- Guards a toothed belt drive on a welding slide, from fingers, dust and hot spatter.
- Datum: y 0 on the slide's end plate, y outward; x from the screw's axis; z up from the slide's underside.
- It fits over a plate 8 thick, x −39.4 to 98, z 2.6 to 49, with M3 threads at y 4: two in the top edge at x −11 and 69, one in the end x 98 at z 24.
- Inside, pulleys and belt fill x −11 to 86 and z 13 to 35; a bearing cap 40 round, centred on x 0, z 24, reaches y 15.5 with its screws; the screw's end reaches y 33.
- The slide is bolted to a flat face at z 0, and a second slide crosses above z 55.
- It comes off for belt service.
- 400 a year.

Spatter rules out a plastic cover, and 400 a year would not pay for a press tool. I fold it from 1 mm stainless 304: laser-cut, bent into a tray with 1 mm inside radii, welded at the four corner seams and brushed. Relief cuts at the corners let the bends form cleanly.

The tray measures 140 × 49 × 40 mm. It stands 1 mm off the mounting face, and its top at z 50 stays 5 mm below the crossing slide. Inside, 6 mm remain beyond the end of the screw.

It lies on the plate at the top and at the motor end, where the three screws pull it home. The other two sides have 0.6 mm of room, because a folded tray would otherwise bind. The holes are 3.8 mm for M3, and with three screws out the cover slides straight off.

CAD program (OpenSCAD, mm):

```openscad
// Belt cover. A folded tray, open at y = 0. Its long flanges lap the short ones.

$fn = 96;
eps = 0.01;

AXIS_Z = 24; // screw and motor axes
COVER_X = [-41, 99];
COVER_Z = [1, 50];
COVER_DEPTH = 40;
SHEET_T = 1;
BEND_R = 1;
COVER_SCREW_PITCH = 80;
COVER_HOLE = 3.8;
SEAM = 0.1;
PLATE_T = 8;
COVER_SCREW_XS = [for (side = [-1, 1]) (COVER_X[0] + COVER_X[1] + side * COVER_SCREW_PITCH) / 2];

bend = BEND_R + SHEET_T;

// A rectangle with its two corners at the high y rounded
module bent_profile(span, y, r) {
    hull() {
        translate([span[0], y[0]])
            square([span[1] - span[0], y[1] - r - y[0]]);
        for (u = [span[0] + r, span[1] - r])
            translate([u, y[1] - r])
                circle(r);
    }
}

// A box with the four edges of its high y face rounded
module bent_box(x, y, z, r) {
    intersection() {
        translate([0, 0, z[0] - eps])
            linear_extrude(z[1] - z[0] + 2 * eps)
                bent_profile(x, y, r);
        translate([x[1] + eps, 0, 0])
            rotate([0, -90, 0])
                linear_extrude(x[1] - x[0] + 2 * eps)
                    bent_profile(z, y, r);
    }
}

// A hole down from its place
module plain_hole(d, depth) {
    translate([0, 0, -depth - eps])
        cylinder(d = d, h = depth + 2 * eps);
}

// Drawn as folded: the TIG welds that fill its four seams and reliefs are left out
difference() {
    bent_box(COVER_X, [0, COVER_DEPTH], COVER_Z, bend);
    bent_box(
        [COVER_X[0] + SHEET_T, COVER_X[1] - SHEET_T],
        [-eps, COVER_DEPTH - SHEET_T],
        [COVER_Z[0] + SHEET_T, COVER_Z[1] - SHEET_T],
        BEND_R
    );

    // Bend reliefs at the four corners
    for (x = COVER_X, z = COVER_Z)
        translate([x, COVER_DEPTH, z])
            cube(2 * (bend + 2 * SEAM), center = true);

    // Seams between the long flanges and the short ones
    for (x = COVER_X) {
        translate([x - bend, -eps, COVER_Z[0] + SHEET_T])
            cube([2 * bend, COVER_DEPTH + eps, 2 * SEAM]);
        translate([x - bend, -eps, COVER_Z[1] - SHEET_T])
            mirror([0, 0, 1])
                cube([2 * bend, COVER_DEPTH + eps, 2 * SEAM]);
    }

    for (x = COVER_SCREW_XS)
        translate([x, PLATE_T / 2, COVER_Z[1]])
            plain_hole(COVER_HOLE, SHEET_T);
    translate([COVER_X[1], PLATE_T / 2, AXIS_Z])
        rotate([0, 90, 0])
            plain_hole(COVER_HOLE, SHEET_T);
}
```
